Two places at each end of a guided tug need the same cross pin: the pivot of a coupling crank, and the fixed end of the actuator that moves it.

- Spans two frame webs, each 4 mm thick, with outer faces 56 mm apart and holes of 10.2 mm.
- As a pivot: carries 1.9 kN through two bushes of 10 mm bore, close beside the webs. The crank swings by 39°.
- As an anchor: carries 1,300 N from an actuator eye 20 mm wide, midway between the webs.
- Goes in from one side, can't work its way out, and comes out again for service.
- Webs are powder coated, so the distance over them varies by a few tenths.
- Indoors; 240 a year.

The anchor is the worse case, because its load acts in the middle. Each web takes 650 N. With 26 mm from the middle to the web's centre, less 5 mm for the spread of the eye, the moment is 13.7 N m. On a diameter of 9.96 mm that is about 140 MPa, which C45 carries well.

That diameter also runs freely in the 10 mm bushes. One pin serves both places, so there is one part to turn and stock.

A head, 14 mm across and 3 mm thick, stops it on one side. On the other, a groove of 8 mm diameter takes an E-clip, so for service the clip comes off and the pin is pushed back out. The groove starts 56.8 mm under the head, which leaves 0.8 mm for coating and weld tolerance. Beyond it, 3 mm of full diameter back up the clip, and a chamfer leads the pin in. Zinc plating protects it.

The part in FreeCAD (millimetres):

```python
"""Long pin."""

import FreeCAD as App
import Part
from FreeCAD import Vector

WEB = 4
RUN = 0.04  # comes off a shaft that slides or turns in its hole
EDGE = 0.5  # lead-in chamfers
SPINE_X = 24  # half the room between the lengthwise webs
CLIP_ROOM = 0.8
PIN_D = 10
PIN_HEAD = 14
PIN_GROOVE = 8
CLIPS = {8: (16, 1), 12: (23, 1.3)}  # DIN 6799: outside diameter and thickness by groove
CLIP_PLAY = 0.05
PIN_TIP = 3


def disc(d, low, high):
    return Part.makeCylinder(d / 2, high - low, Vector(0, 0, low))


def rims(shape, *circles):
    """The round edges about z that have these (diameter, z)."""
    return [
        e for e in shape.Edges
        if isinstance(e.Curve, Part.Circle)
        and any(abs(2 * e.Curve.Radius - d) < 0.01 and abs(e.Curve.Center.z - z) < 0.01 for d, z in circles)
    ]


d = PIN_D
head = PIN_HEAD
grip = 2 * (SPINE_X + WEB)
groove = PIN_GROOVE

tip = grip + CLIP_ROOM + CLIPS[groove][1] + CLIP_PLAY + PIN_TIP
pin = disc(head, -3, 0).multiFuse([
    disc(d - RUN, 0, grip + CLIP_ROOM),
    disc(groove, grip, tip),
    disc(d - RUN, tip - PIN_TIP, tip),
]).removeSplitter()
pin = pin.makeChamfer(EDGE, rims(pin, (head, -3), (d - RUN, tip)))

result = pin
Part.show(result)
```
